We need 3,000 balls a year for a valve that a probe passes through. Open, the ball must let a guard 19.5 mm across slide by; shut, it must hold back dry gas at 25 bar, tested at 37.5 bar, at up to 130 °C.

It turns by 90° in a chamber 33.5 mm across, between two PTFE seats of 28 mm outside and 20.5 mm bore. Their inner faces lie 10.5 mm either side of the ball's centre, and they will be cut to match its surface.

The spindle stands square to the bore. Its tang is 4 mm thick and 12 mm wide, with its tip 13 mm from the centre; with the valve open, the tang's width lies across the bore. The spindle can't shift sideways, yet line pressure must be able to press the shut ball onto the far seat. Breaking it free may take 8 N m.

The ball has to turn with the spindle but move without it. A slot 4.1 mm wide, cut across the bore, does both: after the quarter turn it lies along the line, and pressure slides the ball along the tang onto its seat.

The sphere is 32 mm, 0.75 mm clear of the chamber. The 20.5 mm bore gives the guard 0.5 mm all round. Shut, a band at least 1.75 mm wide still bears on the seat round its opening.

The slot's floor is 12.5 mm from the centre. That leaves 0.5 mm under the tang and 2.25 mm of metal to the bore. It also lies outside the seats' contact, which ends at a radius of 12.1 mm, so the slot never opens a path across the seal.

Flats 24 mm apart blunt the bore's ends, where a 50° edge would otherwise scrape the PTFE at each turn. The ball is turned from 316 in one chucking, bored and slotted, then ground and polished, because its surface is the seal.

The part in OpenSCAD (millimetres):

```openscad
// Ball.

$fn = 96;

BORE = 20.5;
BALL_D = 32;
BALL_L = 24;
BALL_SLOT_W = 4.1;
BALL_SLOT_X = 12.5;

module ball() {
    difference() {
        rotate_extrude()
            intersection() {
                circle(d = BALL_D);
                translate([BORE / 2, -BALL_L / 2])
                    square([BALL_D, BALL_L]);
            }
        // across the bore: shut, the ball floats along the tang onto its seat
        translate([BALL_SLOT_X + BALL_D / 2, 0, 0])
            cube([BALL_D, BALL_D, BALL_SLOT_W], center = true);
    }
}

ball();
```
